- Keeps the inner rings of two bearings apart on a belt drive's shaft, and passes on the clamping force of the shaft nut.
- Shaft: 17 mm.
- Inner rings: 25 mm outside diameter at one end, 22.8 mm at the other. The outer ring at the second end has a bore of 23 mm.
- The outer rings sit against housing shoulders 27 mm apart; the housing's bore between them is 31 mm.
- Clamping force: up to 10 kN. It turns with the shaft at up to 750 rpm, in grease.
- Needed: 1,600 a year.

Length is what matters here. It equals the 27 mm between the housing's shoulders, so tightening the nut does not push the balls or rollers sideways. Both ends are faced square for the same reason.

The outside is 22 mm. That stays within the smaller inner ring and leaves 0.5 mm to the outer ring that stands still. The bore is 17.5 mm, so the spacer slides over the shaft and only its ends locate it.

The wall left between them has 140 mm² of section; 10 kN gives 72 MPa, which free-cutting steel carries well. It comes from 22 mm bar, so the outside needs no turning: drill, face, part off and face again. Blackening is enough in grease.

The part in CadQuery (millimetres):

```python
"""Bearing spacer."""

import cadquery as cq

CARTRIDGE_Z = (26, 79)
NEAR_W, FAR_W = 12, 14  # widths of the bearings at the pulley and at the wheel

result = (
    cq.Workplane("XY")
    .circle(22 / 2)
    .circle(17.5 / 2)
    .extrude(CARTRIDGE_Z[1] - CARTRIDGE_Z[0] - NEAR_W - FAR_W)
)
```
